Design the holder for a tachometer's stator at the rear of a servo motor. It must let the fitter turn the stator for timing, then clamp it. z = 0 is the seat; z runs to the rear.

- Seat: a flat web with a 70 mm bore, inside a 93 mm recess. Three M3 threads lie on an 84.6 mm circle at 20°, 140° and 260°; washers 7 mm across.
- Adjustment: 10° each way.
- Stator stack: 61.96 mm across, z = 10 to 22, bonded in from the rear. Its winding stands out 6.5 mm at both ends, 57.2 mm across.
- The stack has a notch 3.1 mm wide and 2 mm deep, which must point to 90°; a 3 x 10 mm spring pin is available.
- A circuit board stands on three M3 spacers with 6 mm studs, on a 69.5 mm circle at 30°, 150° and 270°, from z = 30.
- 3,000 a year.

Spigot, seat and stack bore must run true to each other, so the piece is turned, from 6061 tube.

A 69.92 mm spigot, 2.5 mm long, centres it in the web and is the pivot for timing. The flange is 92.5 mm across and 3 mm thick. Its three slots, 3.4 mm wide, sweep 20° between their end centres, which gives 10° each way from the middle.

The body is 77 mm outside, so the 7 mm washers just clear it. Its 62 mm bore takes the stack down to a shoulder at z = 10. Below that the bore is 59 mm, which holds the stack's rim and still clears the 57.2 mm winding.

The wall is 7.5 mm thick, enough for the spacers' M3 threads in its end, 7 mm deep. A 3 mm hole at 90°, level with the middle of the stack, takes the pin that enters the notch. Stack and board are thus clocked by one piece and turn together.

CAD program (CadQuery, mm):

```python
"""Tacho carrier."""

import math
import cadquery as cq

PITCH = {2.5: 0.45, 3: 0.5, 4: 0.7, 5: 0.8, 6: 1, 8: 1.25, 10: 1.5, 12: 1.75}  # ISO coarse threads
TAP_DRILL = {2.5: 2.05, 3: 2.5, 4: 3.3, 5: 4.2, 6: 5, 8: 6.8, 10: 8.5, 12: 10.2}
CLEAR = {2.5: 2.9, 3: 3.4, 4: 4.5, 5: 5.5, 8: 9}  # clearance holes
DRILL_POINT = 140
LEAD = 0.5  # lead-in chamfer of bores and spigots
PLAY = 0.08  # a spigot is this much under its bore, H7/e8
PIN_D = 3
PIN_L = 10
HOUSING_END_AT = 201
SHIELD_HUB_H = 27
COLLAR_AT = HOUSING_END_AT + SHIELD_HUB_H
WEB_TOP = 10
WEB_BORE = 70
SHEET_T = 0.5
TACHO_AT, TACHO_SHEETS = 248, 24
TACHO_L = TACHO_SHEETS * SHEET_T
TACHO_ANGLE = 90
CARRIER_AT, CARRIER_L, CARRIER_D, CARRIER_BORE = COLLAR_AT + WEB_TOP, 30, 77, 62
CARRIER_FLANGE_D, CARRIER_FLANGE_T, CARRIER_SPIGOT, CARRIER_STEP_D = 92.5, 3, 2.5, 59
TIMING_PCD, TIMING_ANGLE, TIMING_ARC = 84.6, 20, 20
STANDOFF_PCD = 69.5
STANDOFF_ANGLE = 30


def tan(degrees):
    return math.tan(math.radians(degrees))


def polar(radius, degrees):
    return radius * math.cos(math.radians(degrees)), radius * math.sin(math.radians(degrees))


def bolt_circle(pcd, count, start=0):
    return [polar(pcd / 2, start + 360 * k / count) for k in range(count)]


def revolved(corners):
    """A solid of revolution about Z from corners (radius, z)."""
    return cq.Workplane("XZ").polyline(corners).close().revolve(360, (0, 0, 0), (0, 1, 0))


def drill_depth(thread, depth):
    return depth + 2 * PITCH[thread]


def tapped(thread, depth):
    """A blind tapped hole down from z = 0."""
    r, drill = TAP_DRILL[thread] / 2, drill_depth(thread, depth)
    return revolved([(0, 0), (thread / 2, 0), (thread / 2, -depth), (r, -depth),
                     (r, -drill), (0, -drill - r / tan(DRILL_POINT / 2))])


def radial(radius, degrees, z):
    """A place on a round wall: its z points outward, its x along the motor."""
    return cq.Plane(origin=(*polar(radius, degrees), z), xDir=(0, 0, 1), normal=(*polar(1, degrees), 0))


def arc_slot(pcd, degrees, arc, width, height):
    """A slot along a pitch circle, centred on an angle, up from z = 0."""
    inner, outer = (pcd - width) / 2, (pcd + width) / 2
    start, end = degrees - arc / 2, degrees + arc / 2
    return (
        cq.Workplane("XY")
        .moveTo(*polar(outer, start))
        .threePointArc(polar(outer, degrees), polar(outer, end))
        .tangentArcPoint(polar(inner, end), relative=False)
        .threePointArc(polar(inner, degrees), polar(inner, start))
        .tangentArcPoint(polar(outer, start), relative=False)
        .close()
        .extrude(height)
    )


CARRIER_SPIGOT_R, CARRIER_SHOULDER = (WEB_BORE - PLAY) / 2, TACHO_AT - CARRIER_AT
CARRIER_CONTOUR = [(CARRIER_SPIGOT_R - LEAD, -CARRIER_SPIGOT), (CARRIER_SPIGOT_R, LEAD - CARRIER_SPIGOT), (CARRIER_SPIGOT_R, 0), (CARRIER_FLANGE_D / 2, 0),
                   (CARRIER_FLANGE_D / 2, CARRIER_FLANGE_T), (CARRIER_D / 2, CARRIER_FLANGE_T), (CARRIER_D / 2, CARRIER_L - LEAD), (CARRIER_D / 2 - LEAD, CARRIER_L)]
CARRIER_INSIDE = [(CARRIER_BORE / 2 + LEAD, CARRIER_L), (CARRIER_BORE / 2, CARRIER_L - LEAD), (CARRIER_BORE / 2, CARRIER_SHOULDER),
                  (CARRIER_STEP_D / 2, CARRIER_SHOULDER), (CARRIER_STEP_D / 2, -CARRIER_SPIGOT)]
STANDOFF_XY, STANDOFF_THREAD = bolt_circle(STANDOFF_PCD, 3, STANDOFF_ANGLE), 7
TACHO_PIN_HOLE = radial(CARRIER_D / 2, TACHO_ANGLE, CARRIER_SHOULDER + TACHO_L / 2)

carrier = revolved(CARRIER_CONTOUR + CARRIER_INSIDE)
for k in range(3):  # the unit is turned in these slots for timing
    carrier = carrier.cut(arc_slot(TIMING_PCD, TIMING_ANGLE + 120 * k, TIMING_ARC, CLEAR[3], CARRIER_FLANGE_T))
for x, y in STANDOFF_XY:
    carrier = carrier.cut(tapped(3, STANDOFF_THREAD).translate((x, y, CARRIER_L)))
carrier = carrier.cut(cq.Workplane(TACHO_PIN_HOLE).circle(PIN_D / 2).extrude(-PIN_L))

result = carrier
```
